A prosthetic arm is held to the forearm by a stiff plastic loop, split along its top so that a band can draw it tighter. Soft padding is wanted on both sides of the split.

- Seat: the loop's inside, curved to a radius of 31.5 mm and 38 mm long along the arm. Its last 2 mm at the elbow end flare outward.
- Split: 8 mm wide, right through the loop. It narrows as the band tightens, and must stay free to do so.
- Load: when the wearer leans on the hand, the top of the loop presses on the forearm with about 330 N, shared by the two sides.
- Skin contact, sweat, glued by hand.
- Quantity: 80 a year, two for each arm.

One pad across the split would wrinkle as the loop closes, so there is a separate one for each side, both alike. Each is cut from 3 mm closed-cell EVA foam sheet on the laser and rolled hot over a form to an outer radius of 31.45 mm. It then lies in the loop without springing off the glue. EVA keeps the shape it is rolled to and does not soak up sweat. Neoprene and PVC foams must not go on the laser: they give off hydrogen chloride.

A pad covers 40 degrees of arc, about 21 mm, and is 28 mm long. That is 10 mm shorter than the loop, so it can be placed clear of the flared edge. Each is glued with its near edge 1 mm from the split and curves away from there, so only about 17 mm of its width bears against the load. The two together offer about 2 × 17 × 28 = 950 mm², so 330 N presses the skin with 0.35 MPa, spread over an area and not along the split's edges.

That is still hard on the skin: it can hurt, it is far more than skin bears for long, and it squeezes a soft foam nearly flat. Longer pads would not cure it: at 36 mm, all that the flare leaves, it would be 0.27 MPa. The wearer must be told to lean on the hand for moments only.

The model, in FreeCAD:

```python
"""Loop pad. Foam rolled to the loop's upper round."""

import math
import FreeCAD as App
import Part
from FreeCAD import Vector

LOOP_R = 36
LOOP_WALL = 4.5
LINER_T = 3
PAD_L = 28
PAD_ARC = 40
PAD_R = LOOP_R - LOOP_WALL - 0.05


def arc_point(r, angle):
    """Point at radius r, angle degrees from +z towards +y, on the pad's low x end."""
    a = math.radians(angle)
    return Vector(-PAD_L / 2, r * math.sin(a), r * math.cos(a))


half = PAD_ARC / 2
inner_r = PAD_R - LINER_T

outer = Part.Arc(arc_point(PAD_R, -half), arc_point(PAD_R, 0), arc_point(PAD_R, half))
inner = Part.Arc(arc_point(inner_r, half), arc_point(inner_r, 0), arc_point(inner_r, -half))
profile = Part.Wire([
    outer.toShape(),
    Part.LineSegment(arc_point(PAD_R, half), arc_point(inner_r, half)).toShape(),
    inner.toShape(),
    Part.LineSegment(arc_point(inner_r, -half), arc_point(PAD_R, -half)).toShape(),
])
pad = Part.Face(profile).extrude(Vector(PAD_L, 0, 0))

result = pad
Part.show(result)
```
